Shops want to bolt their existing 320 mm fixtures to a rotary table. This plate is its working face.

Datum: the front of the spindle's flange, on the axis; stations run forward.

- Fixtures: eight radial T-slots, 14 H7, head 23 × 9, 23 deep; working face at 34. They centre in the spindle's own bore.
- Spindle: flange 215 across; nose 150 across, ending at 33.5. M10 threads: eight on 176, midway between slots. Two 10 mm dowels stand 10 high on 190, 11° from a slot.
- Behind, a fixed ring: 268 across up to −1.5, and 316 across up to −6. It carries the oil seal, which needs shelter from coolant.
- Torque, clamped: 2,450 Nm.
- Chips and coolant all day.
- 50 a year.

The fixtures settle the outside diameter and the slots. The plate is turned from C45, its slots are milled, and the face is ground.

Its 150 bore fits round the spindle's nose, which ends 0.5 below the face, so a fixture always rests on the plate. The slots run from this bore out through the rim, where T-nuts slide in and chips can be pushed out.

At 34 thick in the middle, the plate keeps 11 mm under the slots. Outside diameter 272 its back reaches 4 further, which leaves 15 mm there. This rim also laps 2.5 mm over the fixed ring's nose with 2 mm to spare all round, and so shields the seal from direct spray.

The eight M10 screws sit between the slots with their heads 1 below the face, clear of any fixture. The two dowels can carry the torque alone: 2,450 / 0.19 = 12.9 kN each. Their holes are 10.03 wide, so the plate lifts off, and 1.6 mm of steel separates them from the slot heads.

The part in FreeCAD (millimetres):

```python
"""Faceplate. Z runs backward along the axis: the front of the spindle's flange is at z = -16, the working face at z = -50."""

import FreeCAD as App
import Part
from FreeCAD import Vector
from math import cos, radians, sin

PZ = Vector(0, 0, 1)
NZ = Vector(0, 0, -1)


def circle_of(count, diameter, z, start=0.0):
    """Evenly spaced places on a bolt circle about Z."""
    angles = [radians(start + 360 * k / count) for k in range(count)]
    return [Vector(diameter / 2 * cos(a), diameter / 2 * sin(a), z) for a in angles]


CLEARANCE = {3: 3.4, 4: 4.5, 5: 5.5, 6: 6.6, 8: 9, 10: 11, 12: 13.5, 16: 17.5}
COUNTERBORE = {4: 8, 5: 10, 6: 11, 8: 14, 10: 17.5, 12: 20, 16: 26}
HEAD_SINK = {d: d + 1 for d in COUNTERBORE}  # a cap screw's head lies 1 under the face
DOWEL_PLAY = 0.03  # dowels in blind holes are tight in one piece, and a slip fit in the one that lifts off
FACEPLATE_D, FACEPLATE_FRONT, FACEPLATE_BACK = 320, -50, -12
SLOT_COUNT, SLOT_THROAT, SLOT_HEAD_W, SLOT_HEAD_H, SLOT_DEPTH = 8, 14, 23, 9, 23  # T-slot 14 H7, DIN 650
THROUGH_BORE = 101
SPINDLE_D = 150
FLANGE_FRONT = -16
RETAINER_NOSE_D = 268
SPINDLE_PCD = 176
FACEPLATE_SCREWS = circle_of(8, SPINDLE_PCD, FACEPLATE_FRONT, 22.5)
DOWEL_D = 10
DOWEL_GRIP = 10
FACEPLATE_DOWELS = circle_of(2, 190, FLANGE_FRONT, 11)


def half_section(*corners):
    """Half the section of a turned piece, from corners (diameter, z) or (diameter, z, chamfer)."""
    places = [Vector(c[0] / 2, 0, c[1]) for c in corners]
    points = []
    for i, c in enumerate(corners):
        p = places[i]
        if len(c) == 3:
            before = (places[i - 1] - p).normalize()
            after = (places[(i + 1) % len(places)] - p).normalize()
            points += [p + before * c[2], p + after * c[2]]
        else:
            points.append(p)
    return Part.Face(Part.makePolygon(points + points[:1]))


def holes(body, places, way, *steps):
    """Holes from places along way; each step is (diameter, depth)."""
    for d, depth in steps:
        body = body.cut([Part.makeCylinder(d / 2, depth, p, way) for p in places])
    return body


def counterbored(body, places, way, d, through, sink=None):
    return holes(body, places, way, (CLEARANCE[d], through), (COUNTERBORE[d], sink or HEAD_SINK[d]))


def faceplate_section():
    return half_section((SPINDLE_D, FACEPLATE_FRONT, 1), (FACEPLATE_D, FACEPLATE_FRONT, 1), (FACEPLATE_D, FACEPLATE_BACK, 1.5),
                        (RETAINER_NOSE_D + 4, FACEPLATE_BACK), (RETAINER_NOSE_D + 4, FLANGE_FRONT), (SPINDLE_D, FLANGE_FRONT, 1))


def slots(half_width, bottom, height):
    """Radial bars, one for each slot, from bottom up."""
    bar = Part.makeBox(FACEPLATE_D - THROUGH_BORE, 2 * half_width, height,
                       Vector(THROUGH_BORE / 2, -half_width, bottom))
    return [bar.rotated(Vector(0, 0, 0), PZ, 360 * k / SLOT_COUNT) for k in range(SLOT_COUNT)]


throat, head = SLOT_THROAT / 2, SLOT_HEAD_W / 2
floor = FACEPLATE_FRONT + SLOT_DEPTH
plate = faceplate_section().revolve(Vector(0, 0, 0), PZ, 360)
plate = plate.cut(slots(throat, FACEPLATE_FRONT, SLOT_DEPTH))
plate = plate.cut(slots(head, floor - SLOT_HEAD_H, SLOT_HEAD_H))
plate = counterbored(plate, FACEPLATE_SCREWS, PZ, 10, FLANGE_FRONT - FACEPLATE_FRONT)
plate = holes(plate, FACEPLATE_DOWELS, NZ, (DOWEL_D + DOWEL_PLAY, DOWEL_GRIP + 1))

result = plate.removeSplitter()
Part.show(result)
```
